Shell of a depth gauge's sliding display head; IP54, 10,000 a year. x from its front end, y from the centre line, z from the steel carriage's front.

- Carriage: x -0.7 to 65.4, 25.4 wide, 6.2 thick. Tapping screws, 1.7 mm, pass through it at (5.5, ±10.5), (35.5, -10.5), (57.5, 10.5), reaching z 5.4.
- A 15.5 mm beam leaves both ends.
- Board: z 0 to 1, x 2.4 to 63.5, 26 wide; 1.4 mm screws at (22.4, ±10.6), (39, 10.6). Its gasket's 1.25 mm beads need 10 to 30% squeeze.
- Display 31 x 13 x 2 at (20.2, 0.1).
- Keys 5.5 x 3 at (15.7, ±10.3), (29, -10.3).
- Cell 20 x 3.2 at (50.5, -7.4); bayonet cover with 22.4 skirt, 23.9 lugs, 1.2 O-ring.
- From +y: plug 10.8 x 3 of the data port's rubber cap, with an 11.4 x 3.6 sealing rib, at x 48.7, z 4.6; M2 screws at x 15.3, 29.3, 43.3, z -2.4.
- A gloved thumb pushes along x, up to 100 N.

So many pockets in one shell call for moulding, here in ABS with 0.6 degrees of draft. It is cored from behind, with side walls of about 1.25 mm and a 2.2 mm face.

Bosses at all seven screws stand on the board and hold the sealing face 1 mm above it, so the beads are squeezed 20%. The 1.7 mm screws bite about 4.4 mm into their bosses.

The cell's well has a 24.2 mm bore. Against the 22.4 mm skirt that leaves 0.9 mm for the 1.2 mm O-ring, about 25% squeeze, and a 20 degree lead-in keeps the edge from cutting it. Ledges hold the lugs, detents keep the cover shut, and ramps lift it out.

The plug and the three side screws all enter from +y, so one side core forms their openings. On the other side a thumb rest stands about 10 mm out from the body, with ten ribs 0.4 mm proud for wet gloves.

The model, in FreeCAD:

```python
"""Housing."""

import FreeCAD as App
import Part
from FreeCAD import Vector
from math import cos, degrees, radians, sin, tan

BEAM_W = 15.5
BEAM_T = 3.2
M2 = 2
SLIDER_END = 65.4
SLIDER_T = 6.2
SLIDER_FLOOR = 2.2
HOUSING_SCREWS = [(5.5, 10.5), (5.5, -10.5), (35.5, -10.5), (57.5, 10.5)]
BOARD_SCREWS = [(22.4, 10.6), (22.4, -10.6), (39, 10.6)]
LOCK_X = 29.3
GIB_SPAN = 28
FLOOR_Z = SLIDER_FLOOR - SLIDER_T
LOCK_Z = FLOOR_Z + BEAM_T / 2
GIB_SCREWS = (LOCK_X - GIB_SPAN / 2, LOCK_X + GIB_SPAN / 2)
OUTLINE = [(0, -14.5, 3.8), (34.5, -14.5, 2), (41.5, -20.8, 25), (49.5, -25.3, 2), (63.3, -16.3, 24), (69.9, 0.5, 29),
           (65.7, 14.8, 4), (59, 16.3, 15), (39.5, 16.3, 10), (31, 14.5, 25), (0, 14.5, 3.8)]
CREST = [(2, -12.5, 1.8), (36.5, -12.5, 0), (50.5, -24.1, 13), (62.5, -14.4, 13), (67.7, 0.5, 28),
         (64.2, 13.2, 2), (58.8, 14.3, 13), (39.7, 14.3, 8), (31.2, 12.5, 27), (2, 12.5, 1.8)]
RIBS, RIB_PITCH, RIB_L, RIB_W, RIB_PROUD, THUMB_TIP = 5, 2.8, 4, 1.2, 0.4, (49.5, -25)
PORT_X = 48.7
PORT_FACE = 16.4
PORT_BLOCK = 21
FACE, DRAFT = 8.3, 0.6
PORT_W, PORT_H, PORT_Z, PORT_BACK, PORT_SILL, PORT_WALL, PORT_CATCH = 11, 3.2, 4.6, 8.3, 11.9, 1.8, 0.4
CAP_H = 7
CAP_PLUG = 5.5
NAIL_NOTCH = (6, 3, 0.7)
NOSE_OPENING, TAIL_OPENING, BEAM_ROOM = (-2, 3.7), (60, 72), 0.4
WINDOW_X, WINDOW_Y, WINDOW_W, WINDOW_END = 3.1, -0.3, 14.4, 44.8
VIEW_X, VIEW_L, VIEW_W = 20.2, 29, 9.7
WINDOW_T, TAPE_T = 0.8, 0.2
KEYS = [(15.7, 10.3), (15.7, -10.3), (29, -10.3)]
KEY_L = 5.5
KEY_W = 3
KEY_WELL = (7.1, 4.2)
PLAY = 0.2
BOARD_T = 1
BOARD_W = 26
SEAT, CEILING, SPIGOT_D, PILOTS, PILOT_END = 2, 6.1, 3.3, (1.4, 1.15), (6.1, 5.6)
ROOM_X = 1.1
WIPER_WALL = 64.15
LCD_L = 31
LCD_W = 13
LCD_Y = 0.1
THUMB_POCKET = [(36.8, -14.5, 0.6), (42.3, -19.6, 12), (49.5, -23.6, 1), (56.5, -19.1, 12), (61.6, -14.5, 0.6)]
POCKETS = [[(1.7, -12), (2.9, -12), (2.9, 12), (1.7, 12)], [(7.5, 8.2), (11, 8.2), (11, 13), (7.5, 13)], [(7.5, -13), (11, -13), (11, -8), (7.5, -8)],
           [(24.4, 8.2), (37, 8.2), (37, 12.6), (41.7, 12.6), (41.7, 14.4), (39.8, 14.4), (32, 13), (24.4, 13)],
           [(55.7, 12.5), (59.5, 12.5), (59.5, 8.7), (65, 8.7), (64, 13.2), (59, 14.4), (55.7, 14.4)],
           [(37, -3), (39, -3), (44.5, 1.2), (41.3, 6.8), (37, 6.8)], [(43.4, 6.8), (46, 2.3), (60, -4), (62.5, -4), (62.5, 6.8)]]
THUMB_CORES = [[(37.2, -14.7, 0.6), (42.4, -19.4, 12), (46, -21.4, 0.5), (46, -14.7, 0)],
               [(47, -14.7, 0), (47, -22, 0.5), (49.5, -23.4, 1), (56.4, -18.9, 12), (61.2, -14.7, 0.4)]]
TAIL_POCKET, THUMB_CORE_Z, BEVEL_WALL = (65.2, 66.5, -4.5, 7.5), 4.8, 1.8
WELL = (50.5, -7.4)
COVER_D = 25
CELL_D = 20
RING_BORE = 24.2
LEAD_IN = 0.3
LEAD_ANGLE = 20
SHELF_Z, SHELF_D, CELL_BORE, WELL_FLOOR, WELL_WALL = 6.2, 22.6, 20.4, 3.1, 1
LUG_D = 23.9
LUG_Z = 3.3
LUG_ARC = 26
LUG_END = 14
COVER_TURN = 32
LEDGE_Z = 5.3
DETENT, DETENT_ANGLE, DETENT_W, DETENT_FLANK, DETENT_TOP, RAMP_ANGLE, RAMP_ARC = 0.3, 15.4, 2.6, 40, 4, 28, 20
MINUS_T = 0.2
MINUS_W = 5
MINUS_X = 41.2
PLUS_T = 0.15
PLUS_ANGLE = 120
PLUS_LEGS = (5, 3.8, 1.8)
PLUS_BENDS = (86, 70)
MINUS_OPENING = (-4.3, 6.5)
PLUS_ARC = 24
POST_D = 1.6
PLUS_R = CELL_D / 2 + PLUS_LEGS[0] + PLUS_LEGS[1] * cos(radians(PLUS_BENDS[0]))
HEELS = [(MINUS_X + 1.1, WELL[1]), (WELL[0] + (PLUS_R - 1) * cos(radians(PLUS_ANGLE)), WELL[1] + (PLUS_R - 1) * sin(radians(PLUS_ANGLE)))]


def rim_of(corners):
    """The lines and corner arcs round a polygon of (x, y, corner radius), in order."""
    points = [Vector(x, y, 0) for x, y, _ in corners]
    bends = []
    for i, p in enumerate(points):
        r = corners[i][2]
        back = (points[i - 1] - p).normalize()
        ahead = (points[(i + 1) % len(points)] - p).normalize()
        half = back.getAngle(ahead) / 2
        middle = p + (back + ahead).normalize() * (r / sin(half) - r)
        bends.append((p + back * (r / tan(half)), middle, p + ahead * (r / tan(half))))
    edges = []
    for i, (start, middle, end) in enumerate(bends):
        last = bends[i - 1][2]
        if (start - last).Length > 1e-6:
            edges.append(Part.makeLine(last, start))
        if corners[i][2]:
            edges.append(Part.Arc(start, middle, end).toShape())
    return edges


def rounded(corners):
    """A polygon of (x, y, corner radius)."""
    return Part.Face(Part.Wire(rim_of(corners)))


def eased(face, r, corners):
    """The face with those of its corners rounded."""
    slab = face.extrude(Vector(0, 0, 1))
    edges = [e for e in slab.Edges if any((e.CenterOfMass - p - Vector(0, 0, 0.5)).Length < 1e-5 for p in corners)]
    slab = slab.makeFillet(r, edges)
    return Part.Face(min(slab.Faces, key=lambda f: f.CenterOfMass.z).OuterWire)


def span(x0, x1, y0, y1, r=0):
    return rounded([(x0, y0, r), (x1, y0, r), (x1, y1, r), (x0, y1, r)])


def plate(length, width, r):
    return span(-length / 2, length / 2, -width / 2, width / 2, r)


def well_disc(r):
    return Part.Face(Part.Wire(Part.makeCircle(r, Vector(*WELL, 0))))


def straight(face, z0, z1):
    """The face at z0, drawn straight to z1."""
    return face.translated(Vector(0, 0, z0)).extrude(Vector(0, 0, z1 - z0))


def drafted(profile, z0, z1, angle=DRAFT):
    """The profile at z0, drawn to z1 and narrowing on the way."""
    rise = Vector(0, 0, z1 - z0)
    inset = abs(z1 - z0) * tan(radians(angle))
    solids = []
    for face in profile.Faces:
        base = face.translated(Vector(0, 0, z0))
        walls = [f for f in base.extrude(rise).Faces if abs(f.normalAt(0, 0).z) < 0.5]

        def far(p):
            """Where a point of the base's rim lands at z1."""
            spot = Part.Vertex(p)
            normals = [w.normalAt(*w.Surface.parameter(p)) for w in walls if w.distToShape(spot)[0] < 1e-5]
            n0, n1 = normals[0], normals[-1]
            return p + rise - (n0 + n1) * (inset / (1 + n0.dot(n1)))

        sides, rim = [], []
        for edge in base.Edges:
            a, b = [v.Point for v in edge.Vertexes]
            if isinstance(edge.Curve, Part.Line):  # a leaning plane
                sides.append(Part.Face(Part.makePolygon([a, b, far(b), far(a), a])))
                rim.append(Part.makeLine(far(a), far(b)))
            else:  # a piece of a cone
                c, m = edge.Curve.Center, edge.valueAt((edge.FirstParameter + edge.LastParameter) / 2)
                slant = Part.makeLine(a, far(a))
                sides.append(slant.revolve(c, (a - c).cross(m - c), degrees(edge.Length / edge.Curve.Radius)))
                rim.append(Part.Arc(far(a), far(m), far(b)).toShape())
        end = Part.Face(Part.Wire(Part.sortEdges(rim)[0]))
        shell = Part.makeCompound([base, end] + sides)
        shell.sewShape()
        solids.append(Part.makeSolid(shell))
    return solids[0] if len(solids) == 1 else Part.makeCompound(solids)


def stadiums(places, length, width):
    """Slots at places of (centre, direction)."""
    slots = []
    for centre, along in places:
        reach, tip = along * ((length - width) / 2), along * (length / 2)
        side = Vector(-along.y, along.x, 0) * (width / 2)
        a, b, c, d = centre - reach - side, centre + reach - side, centre + reach + side, centre - reach + side
        slots.append(Part.Face(Part.Wire([
            Part.makeLine(a, b), Part.Arc(b, centre + tip, c).toShape(),
            Part.makeLine(c, d), Part.Arc(d, centre - tip, a).toShape()])))
    return Part.makeCompound(slots)


def discs(places, d, z0, z1):
    """Drafted round pegs from z0 to z1."""
    height = abs(z1 - z0)
    return Part.makeCompound([
        Part.makeCone(d / 2, d / 2 - height * tan(radians(DRAFT)), height, Vector(x, y, z0), Vector(0, 0, z1 - z0))
        for x, y in places])


def turned(points, angle):
    """An outline of (radius, z), turned about the z axis."""
    outline = Part.makePolygon([Vector(r, 0, z) for r, z in points + points[:1]])
    return Part.Face(outline).revolve(Vector(0, 0, 0), Vector(0, 0, 1), angle)


def spun(body, angle):
    return body.rotated(Vector(0, 0, 0), Vector(0, 0, 1), angle)


def pair(body):
    """The body and its opposite, half a turn away."""
    return Part.makeCompound([body, spun(body, 180)])


def ring(d0, d1, start, arc, z0, z1):
    """A drafted ring that reaches past both ends of the arc."""
    inset = abs(z1 - z0) * tan(radians(DRAFT))
    return spun(turned([(d0 / 2, z0), (d1 / 2, z0), (d1 / 2 - inset, z1), (d0 / 2 + inset, z1)], arc + 20), start - 10)


def wedge(reach, start, arc, z0, z1):
    """A drafted triangle from the axis out to the ends of the arc."""
    ends = [(reach * cos(radians(b)), reach * sin(radians(b)), 0) for b in (start, start + arc)]
    return drafted(rounded([(0, 0, 0)] + ends), z0, z1)


def sector(d0, d1, start, arc, z0, z1):
    """A drafted piece of a ring."""
    return ring(d0, d1, start, arc, z0, z1).common(wedge(d1, start, arc, z0, z1))


def window_outline(grow=0):
    window = span(WINDOW_X - grow, WINDOW_END + grow, WINDOW_Y - WINDOW_W / 2 - grow, WINDOW_Y + WINDOW_W / 2 + grow)
    window = window.cut(well_disc(COVER_D / 2 + 1 - grow)).Faces[0]
    return eased(window, 0.6 + grow, [v.Point for v in window.Vertexes])


def view_outline(grow=0):
    return plate(VIEW_L + 2 * grow, VIEW_W + 2 * grow, 0.5).translated(Vector(VIEW_X, WINDOW_Y, 0))


def port_chamber():
    """The port's contacts stand in here, behind a sill that presses the gasket."""
    return span(PORT_X - PORT_W / 2 - PORT_CATCH, PORT_X + PORT_W / 2 + PORT_CATCH, PORT_BACK, PORT_SILL, 0.2)


def housing_bevel():
    return drafted(rounded(CREST), FACE, -SLIDER_T - 1, -45)


def rib_places(rim):
    """Places along the rim, to both sides of the tip of the thumb rest."""
    thumb = Vector(*THUMB_TIP, 0)
    nearest = min(range(len(rim)), key=lambda i: rim[i].distToShape(Part.Vertex(thumb))[0])
    bend = rim[nearest]
    centre = bend.Curve.Center
    tip = sum(e.Length for e in rim[:nearest])
    tip += bend.Curve.Radius * (bend.valueAt(bend.FirstParameter) - centre).getAngle(thumb - centre)
    places = []
    for side in (-1, 1):
        for k in range(RIBS):
            s = tip + side * (k + 1.2) * RIB_PITCH
            for edge in rim:
                if s < edge.Length:
                    break
                s -= edge.Length
            u = edge.getParameterByLength(s)
            foot = edge.valueAt(u)
            inward = edge.tangentAt(u).cross(Vector(0, 0, 1))
            if inward.dot(Vector(*WELL, 0) - foot) < 0:
                inward = inward * -1
            places.append((foot + inward * (RIB_L / 2 - RIB_PROUD), inward))
    return places


def housing_block():
    """The bevelled outside, with the port boss and the ribs of the thumb rest."""
    outline, bevel = rounded(OUTLINE), housing_bevel()
    ribs = stadiums(rib_places(rim_of(OUTLINE)), RIB_L, RIB_W)
    boss = span(PORT_X - PORT_BLOCK / 2, PORT_X + PORT_BLOCK / 2, BOARD_W / 2, PORT_FACE, 0.3)
    return (
        drafted(outline, -SLIDER_T, FACE + 1).common(bevel)
        .fuse(drafted(ribs, -SLIDER_T, FACE - 0.6).common(bevel.translated(Vector(0, 0, RIB_PROUD))))
        .fuse(drafted(boss, -SLIDER_T, FACE))
    )


def slider_room():
    """The room behind the gasket, for slider and board."""
    y, end, wide = BOARD_W / 2 + PLAY + 0.05, SLIDER_END + PLAY, PORT_FACE - PORT_WALL
    return rounded([(ROOM_X, -y, 2.5), (SLIDER_END - 3.1, -y, 0.5), (end, -7.5, 0.5), (end, 8, 0.5), (end - 1.2, 13.5, 1),
                    (59, wide, 5), (39.5, wide, 5), (32, y, 5), (ROOM_X, y, 2.5)])


def coring(outlines, bore=RING_BORE):
    """Pockets that leave a wall round that bore of the cell well."""
    d = bore + 2 * WELL_WALL
    pockets = []
    for outline in outlines:
        for pocket in rounded(outline).cut(well_disc(d / 2)).Faces:
            corners = [v.Point for v in pocket.Vertexes if (v.Point - Vector(*WELL, 0)).Length < d / 2 + 0.01]
            pockets.append(eased(pocket, 0.5, corners) if corners else pocket)
    return Part.makeCompound(pockets)


def well_room():
    """What the mould forms from the front."""
    bore, half, foot = RING_BORE / 2, LUG_ARC / 2, COVER_TURN + LUG_ARC / 2
    # lead-in, bore and shelf for the O-ring, then a funnel that centres the cell
    room = turned(
        [(0, FACE), (bore + LEAD_IN, FACE), (bore, FACE - LEAD_IN / tan(radians(LEAD_ANGLE))), (bore, SHELF_Z), (SHELF_D / 2, SHELF_Z),
         (CELL_BORE / 2, SHELF_Z - (SHELF_D - CELL_BORE) / 2), (CELL_BORE / 2, WELL_FLOOR), (0, WELL_FLOOR)], 360)
    legs = wedge(SHELF_D, -LUG_END, COVER_TURN, SHELF_Z, WELL_FLOOR)  # the legs' way round
    legs = legs.fuse(wedge(SHELF_D, -LUG_END - 5, COVER_TURN, SHELF_Z, LEDGE_Z))  # room for their roots
    legs = ring(CELL_D, SHELF_D, -LUG_END - 5, COVER_TURN + 5, SHELF_Z, WELL_FLOOR).common(legs)
    room = room.fuse(pair(legs))
    lugs = wedge(RING_BORE, half - 1, COVER_TURN + 1.3, SHELF_Z, WELL_FLOOR)  # the lugs' way in
    # ramps that lift the cover out
    slope = (
        Part.makeBox(60, 60, 20, Vector(-30, -30, 0))
        .rotated(Vector(0, 0, 0), Vector(1, 0, 0), RAMP_ANGLE)
        .translated(Vector(0, 0, LUG_Z - 0.1))
    )
    ramp = spun(wedge(RING_BORE, -2, RAMP_ARC + 2, SHELF_Z, WELL_FLOOR).common(slope), foot)
    lugs = ring(CELL_D, RING_BORE, half - 1, foot + RAMP_ARC - half + 1, SHELF_Z, WELL_FLOOR).common(lugs.fuse(ramp))
    room = room.fuse(pair(lugs))
    # detents: each lug springs over one and clicks in behind it, and a coin frees both with about 0.5 N m
    tip_x, tip_y = LUG_D / 2 - DETENT, DETENT_W / 2 - 1 / tan(radians(DETENT_FLANK))
    detent = rounded([(tip_x, -tip_y, 0), (tip_x + 1, -DETENT_W / 2, 0), (tip_x + 1, DETENT_W / 2, 0), (tip_x, tip_y, 0)])
    room = room.cut(pair(spun(straight(detent, WELL_FLOOR, DETENT_TOP), DETENT_ANGLE)))
    room = room.fuse(sector(CELL_D - 2, RING_BORE, PLUS_ANGLE - PLUS_ARC / 2, PLUS_ARC, SHELF_Z, SEAT))  # slot for the side contact
    return room.translated(Vector(*WELL, 0))


def well_windows():
    """What the mould forms from behind: the undersides of the ledges, and the opening for the leaf under the cell."""
    return Part.makeCompound([
        pair(sector(CELL_D - 1, RING_BORE, -LUG_END, LUG_ARC + 0.5, SEAT, LEDGE_Z)),
        drafted(span(*MINUS_OPENING, -MINUS_W / 2 - 0.5, MINUS_W / 2 + 0.5, 0.5), SEAT, WELL_FLOOR),
    ]).translated(Vector(*WELL, 0))


def side_core():
    """The data port, a notch for a nail behind its cap, and the ways to the thumbscrew and the gib screws."""
    notch = plate(*NAIL_NOTCH[:2], 1).translated(Vector(0, CAP_H / 2 + 0.5, 0))
    port = (
        Part.makeCompound([drafted(plate(PORT_W, PORT_H, 0.8), 1, -CAP_PLUG - PLAY), drafted(notch, 1, -NAIL_NOTCH[2])])
        .rotated(Vector(0, 0, 0), Vector(1, 0, 0), -90)
        .translated(Vector(PORT_X, PORT_FACE, PORT_Z))
    )
    screws = [
        Part.makeCylinder(M2 / 2 + 0.3, PORT_FACE + 1 - BOARD_W / 2, Vector(x, BOARD_W / 2, LOCK_Z), Vector(0, 1, 0))
        for x in (LOCK_X, *GIB_SCREWS)]
    return Part.makeCompound([port] + screws)


key_places = [(Vector(x, y, 0), Vector(1, 0, 0)) for x, y in KEYS]
housing = housing_block()
# From behind
housing = (
    housing
    .cut(drafted(slider_room(), -SLIDER_T, SEAT))
    .fuse(straight(span(WIPER_WALL, SLIDER_END + 0.5, -8, 8), SEAT, PLAY))  # wall for the rear wiper
    .cut(drafted(span(*NOSE_OPENING, -BOARD_W, BOARD_W), -SLIDER_T, PLAY))
    .cut(drafted(span(*TAIL_OPENING, -BEAM_W / 2 - BEAM_ROOM, BEAM_W / 2 + BEAM_ROOM), -SLIDER_T, PLAY))
    .cut(drafted(rounded(THUMB_POCKET), -SLIDER_T, SEAT))
    .cut(drafted(plate(LCD_L + 2 * PLAY, LCD_W + 2 * PLAY, 0.3).translated(Vector(VIEW_X, LCD_Y, 0)), SEAT, CEILING))
    .cut(drafted(stadiums(key_places, *KEY_WELL), SEAT, CEILING))
    .cut(drafted(port_chamber(), SEAT, CEILING))
    .cut(drafted(coring([[(x, y, 0.5) for x, y in pocket] for pocket in POCKETS]), SEAT, CEILING))
)
for core, bore, top in zip(THUMB_CORES, (RING_BORE, CELL_BORE + PLAY), (CEILING, THUMB_CORE_Z)):
    housing = housing.cut(drafted(coring([core], bore), SEAT, top).common(housing_bevel().translated(Vector(0, 0, -BEVEL_WALL))))
housing = housing.cut(drafted(span(*TAIL_POCKET, 0.5), PLAY, CEILING))
for screws, pilot, end in zip((HOUSING_SCREWS, BOARD_SCREWS), PILOTS, PILOT_END):
    housing = housing.fuse(discs(screws, SPIGOT_D, SEAT, BOARD_T))
    housing = housing.cut(discs(screws, pilot, BOARD_T, end))
for heel, t in zip(HEELS, (MINUS_T, PLUS_T)):  # posts that hold the contacts down
    housing = housing.fuse(discs([heel], POST_D, SEAT, BOARD_T + t))
housing = housing.cut(well_windows()).cut(side_core())
# From the front
housing = (
    housing
    .cut(well_room())
    .cut(straight(window_outline(PLAY), FACE, FACE - WINDOW_T - TAPE_T))
    .cut(straight(view_outline(0.1), CEILING, CEILING + FACE))
    .cut(straight(stadiums(key_places, KEY_L + 2 * PLAY, KEY_W + 2 * PLAY), CEILING, CEILING + FACE))
)

result = housing.removeSplitter()
Part.show(result)
```
